If a robot carriage overruns, this piece under its middle cross plate meets a buffer on the track, in either direction. The cross plate is 22 mm thick steel, and its underside is the datum. The buffers are 63 mm across, with their axis 46 mm below it, and press with up to 32 kN along the travel. Track members, 150 mm wide and at a pitch of 1400 mm, cross 80 mm below the datum, with the floor 259 mm below it between them, and a switch leaves 50 mm free on one side of the buffers' axis, and a pinion that slides inward for removal leaves 38 mm on the other. Along the travel the seat is 200 mm long. 120 pieces a year; it must be replaceable after a crash.

A solid block is the simplest thing that takes 32 kN from both sides. I saw it from S235 flat bar, 70 mm wide, 80 mm along the travel and 65 mm high, and drill it. It clears the track members by 15 mm, and its screw heads clear them by 5 mm. Its face reaches 19 mm below the buffer's axis, so the buffer's lowest 12.5 mm stay uncovered.

Two 12 mm dowels, 50 mm apart along the travel, take the push: 16,000 N on 113 mm² is 142 MPa in each. Their holes are reamed 15 mm deep in the top.

The force acts 46 mm below the seat and tries to roll the block over its edge, 40 mm from the screws. Two M10 screws through the full height hold it, with 32 × 46 / 40 / 2 = 18 kN each. They are 80 mm long and come out from below. Over a track member only 15 mm is free for that, so the carriage is first pushed to where the block hangs between two members, with 194 mm under it; there a bent block is soon changed.

CAD program (build123d, mm):

```python
"""Striker. A block under the carriage's middle cross plate that runs between the buffers of the carriage's own two stops.
It is drawn upside down: z = 0 is its top, which lies on the plate's underside, and z points down."""

from collections import namedtuple
from build123d import *

PITCH = {3: 0.5, 4: 0.7, 5: 0.8, 6: 1, 8: 1.25, 10: 1.5, 12: 1.75, 16: 2}  # ISO metric coarse
CLEAR = {3: 3.4, 4: 4.5, 5: 5.5, 6: 6.6, 8: 9, 10: 11, 12: 13.5, 16: 17.5}  # clearance holes
LEAD = 0.8
STOP_W = 70
STRIKER_L, STRIKER_H, STRIKER_BOLTS, STRIKER_DOWELS = 80, 65, (-20, 20), (-25, 25)
CUT, UP = Mode.SUBTRACT, (Align.CENTER, Align.CENTER, Align.MIN)
CENTRE = ((0, 0),)


def facing(origin, out, x=None):
    """A face's plane: z points out of the piece."""
    return Plane(origin, x or ((0, 1, 0) if out[0] else (1, 0, 0)), out)


def turned(profile):
    """A solid of revolution about z through (radius, z) points."""
    with BuildPart(mode=Mode.PRIVATE) as part:
        with BuildSketch(Plane.XZ):
            with BuildLine():
                for a, b in zip(profile, [*profile[1:], profile[0]]):
                    RadiusArc(a[:2], b[:2], -b[2]) if len(b) > 2 else Line(a[:2], b[:2])
            make_face()
        revolve(axis=Axis.Z)
    return part.part


def slab(w, l, r, z0, z1, at=(0, 0), mode=Mode.ADD, plane=Plane.XY, taper=0):
    """A plate with rounded corners."""
    with BuildSketch(plane.offset(z0), mode=Mode.PRIVATE) as sketch:
        with Locations(at):
            RectangleRounded(w, l, r) if r else Rectangle(w, l)
    extrude(sketch.sketch, amount=z1 - z0, dir=plane.z_dir, taper=taper, mode=mode)


Flat = namedtuple("Flat", "x y rise level", defaults=(0,))  # faced between these limits, from rise down to the plane or to a level above it
Seat = namedtuple("Seat", "d depth at top open fit lead", defaults=(CENTRE, 0, 0, False, LEAD))  # round seat from top, already open to a diameter; a fit has a lead-in
Island = namedtuple("Island", "d rise clear at", defaults=(CENTRE,))  # a round boss that is left standing on the plane, and cleared round about to a diameter
Lead = namedtuple("Lead", "d at top lead", defaults=(CENTRE, 0, LEAD))  # the lead-in of a bore that is cut from its far end
Window = namedtuple("Window", "d depth a b top", defaults=(0,))  # slot with round ends
Drill = namedtuple("Drill", "d depth at top blind", defaults=(0, False))
Ream = namedtuple("Ream", "d depth at top through jig", defaults=(0, False, False))  # in a jig the reamer goes down to the drill's point
Tap = namedtuple("Tap", "d depth at top through", defaults=(0, False))


def tap_drill(d):
    return round(d - PITCH[d] + 0.01, 1)


def machine(setups):
    """Takes the cuts out of the part that is being built."""
    for plane, cuts in setups:
        for cut in cuts:
            if isinstance(cut, Flat):
                slab(cut.x[1] - cut.x[0], cut.y[1] - cut.y[0], 0, cut.level, cut.rise, (sum(cut.x) / 2, sum(cut.y) / 2), CUT, plane)
            elif isinstance(cut, Window):
                with BuildSketch(plane.offset(-cut.depth), mode=Mode.PRIVATE) as slot:
                    SlotCenterPoint([(p + q) / 2 for p, q in zip(cut.a, cut.b)], cut.b, cut.d)
                extrude(slot.sketch, amount=cut.depth - cut.top, dir=plane.z_dir, mode=CUT)
            elif isinstance(cut, Lead):
                with Locations(plane.offset(-cut.top)):
                    add(turned([(0, 0), (0, -cut.lead), (cut.d / 2, -cut.lead), (cut.d / 2 + cut.lead, 0)]), mode=CUT)
            elif isinstance(cut, Island):
                with Locations(plane):
                    add(turned([(cut.d / 2, 0), (cut.clear / 2, 0), (cut.clear / 2, cut.rise + 1), (cut.d / 2, cut.rise + 1)]), mode=CUT)
            else:
                r, top, floor = cut.d / 2, -cut.top, -cut.depth
                profile = [(0, top), (0, floor), (r, floor), (r, top)]
                if isinstance(cut, Seat) and cut.fit:
                    profile[3:] = [(r, top - cut.lead), (r + cut.lead, top)]
                if isinstance(cut, Ream) and not cut.through:
                    profile[1:2] = [(0, floor - 0.6 * r)] if cut.jig else [(0, floor - 1.5 - 0.36 * (r - 0.1)), (r - 0.1, floor - 1.5), (r - 0.1, floor)]
                if isinstance(cut, Tap) and not cut.through:
                    core, end = tap_drill(cut.d) / 2, floor - 2 * PITCH[cut.d]
                    profile[1:2] = [(0, end - 0.36 * core), (core, end), (core, floor)]
                with Locations(*[plane.location * Pos(x, y) for x, y in cut.at]):
                    add(turned(profile), mode=CUT)


STRIKER_CUTS = [(Plane.XY.offset(STRIKER_H), [Drill(CLEAR[10], STRIKER_H, [(x, 0) for x in STRIKER_BOLTS])]), (facing((0, 0, 0), (0, 0, -1)), [Ream(12, 15, [(0, y) for y in STRIKER_DOWELS], jig=True)])]

with BuildPart() as striker:
    Box(STOP_W, STRIKER_L, STRIKER_H, align=UP)
    machine(STRIKER_CUTS)

result = striker.part
```
